The handle of a lift-up machine window is a flat bar, 30 mm high and 15 mm deep, held off the window's 1.5 mm steel sheet by two posts 300 mm apart. The bar has an M5 thread on each post's axis, 6 mm below its middle, and the sheet has a 5.5 mm hole there with a stiff strip behind it; fingers need at least 22 mm between bar and sheet, and an operator may pull with 150 N in any direction. Hands touch the posts every day, and 200 are needed a year.

A plain round spacer is enough, with the screw running right through it from inside the window into the bar. It is 25 mm long for the fingers and 14 mm across, which keeps it within the bar's height. Its 5.5 mm bore clears the M5 screw.

The joint must not open under the pull. A hand right at one post puts all 150 N on it, at the middle of the bar's depth, 32.5 mm from the sheet: 4.9 N m, or about 19 MPa at the post's edge. A modest screw load of 3 kN presses its 130 mm² with 23 MPa, so the ends stay shut.

Aluminium 6061 is light and can be anodised against sweat. The post is drilled and parted from bar, and both ends are faced, so the bar sits parallel to the window.

The model, in build123d:

```python
"""Grip post."""

from functools import cache
from build123d import *

GRIP_POST = 25
GRIP_POST_D = 14
METRIC = {2.5: (0.45, 2.9, 4.5, 2), 3: (0.5, 3.4, 5.5, 2.5), 4: (0.7, 4.5, 7, 3), 5: (0.8, 5.5, 8.5, 4), 6: (1, 6.6, 10, 5),
          8: (1.25, 9, 13, 6), 10: (1.5, 11, 16, 8), 12: (1.75, 13.5, 18, 10)}
ON = (Align.CENTER, Align.CENTER, Align.MIN)  # stands on z = 0


@cache
def make_grip_post():
    with BuildPart() as post:
        Cylinder(GRIP_POST_D / 2, GRIP_POST, align=ON)
        Hole(METRIC[5][1] / 2)
    return post.part


result = make_grip_post()
```
